- Closes the filler of a drone's spray tank, opened by gloved hands many times a day.
- Datum: the neck's rim, z up.
- Neck: external thread 108 × 3 mm from z = −1.5 to −14, bore 92 mm, a flange of 114 mm at −18.5, the tank's top at −21.5.
- Seal: flat foam ring, 108.8 × 92 × 5 mm, to be squeezed to 3.5.
- Breather valve: snaps into a 6 mm hole in a 3 mm wall. Its umbrella, 14 mm across, covers the outlets for excess pressure. It must let in air for 4 L/min.
- Room: the battery is 115 mm behind the axis, a camera 118 mm above the rim.
- Load: 0.03 bar, about 20 N on the opening, and some 2 N m by hand.
- Crop chemicals and sun.
- 300 a year.

Polypropylene stands the chemicals and moulds well in thin walls. Plain grades turn brittle in the sun, so it must be a UV-stabilised one. A moulded internal thread would need an unscrewing core, which 300 a year don't justify. The cap is moulded with a plain sleeve, which is then bored and threaded, and its seal seat is turned flat.

The sleeve stands inside a separate skirt, with a groove between them. A solid rim would sink. The skirt is 2.2 to 2.3 mm thick, and the sleeve keeps 2 to 2.3 mm behind its thread. The model shows the sleeve bored to the thread's full 108 mm. It must be moulded with a bore of about 104 mm, so 4 to 4.3 mm thick, to leave stock for the thread. The sleeve starts 10 mm above the cap's edge. The skirt runs on down outside the neck's flange and ends 2 mm above the tank, so splashes stay off the thread.

At 128 mm across, 2 N m is about 16 N on each side of the rim. The outside is smooth, so grip depends on that size.

The crown is 3 mm thick at the valve's hole. Two 2 mm relief holes, 10 mm apart, lie under its umbrella.

The model, in CadQuery:

```python
"""Filler cap."""

import cadquery as cq

NECK_D = 108
CAP_D, CAP_H, CAP_CROWN = 128, 29, 100
CAP_WALL, CAP_SLEEVE, CAP_SHORT = 3, 2, 10
VENT_HOLE = 6
RELIEF_D = 2
RELIEF_PITCH = 10
CAP_FLOOR = CAP_H - 2 * CAP_WALL


def turned(points):
    """A half section (radius, z) revolved about z."""
    return cq.Workplane("XZ").polyline(points).close().revolve(360, (0, 0), (0, 1))


def filler_cap_room(d):
    return turned([(0, -1), (d / 2, -1), (d / 2, CAP_FLOOR), (CAP_CROWN / 2 - 4, CAP_FLOOR), (CAP_CROWN / 2 - 6, CAP_H - CAP_WALL - 1), (0, CAP_H - CAP_WALL + 1)])


def filler_cap_moulding(room):
    """z from the cap's lower edge, 19.5 mm below the neck's rim when shut. The threaded sleeve stands inside a skirt."""
    r, deck = CAP_D / 2, CAP_H - CAP_WALL
    return (
        turned([(0, CAP_H + 1), (CAP_CROWN / 2 - 4, CAP_H - 1), (CAP_CROWN / 2 - 2, deck), (r - 1, deck), (r, 0), (0, 0)])
        .edges("%CIRCLE")
        .filter(lambda e: abs(e.radius() - r + 1) < 0.01)
        .fillet(CAP_WALL)
        .cut(room)
        .cut(filler_cap_groove())
    )


def filler_cap_groove():
    inner, outer = NECK_D / 2 + CAP_SLEEVE, CAP_D / 2 - 2.2
    return turned([(0, -1), (outer, -1), (outer - 1, CAP_FLOOR), (inner + 0.3, CAP_FLOOR), (inner, CAP_SHORT), (0, CAP_SHORT)])


cap = filler_cap_moulding(filler_cap_room(NECK_D))
vent = cq.Workplane("XY").circle(VENT_HOLE / 2).extrude(CAP_H + CAP_WALL)
reliefs = (
    cq.Workplane("XY")
    .pushPoints([(-RELIEF_PITCH / 2, 0), (RELIEF_PITCH / 2, 0)])
    .circle(RELIEF_D / 2)
    .extrude(CAP_H + CAP_WALL)
)

result = cap.cut(vent).cut(reliefs)
```
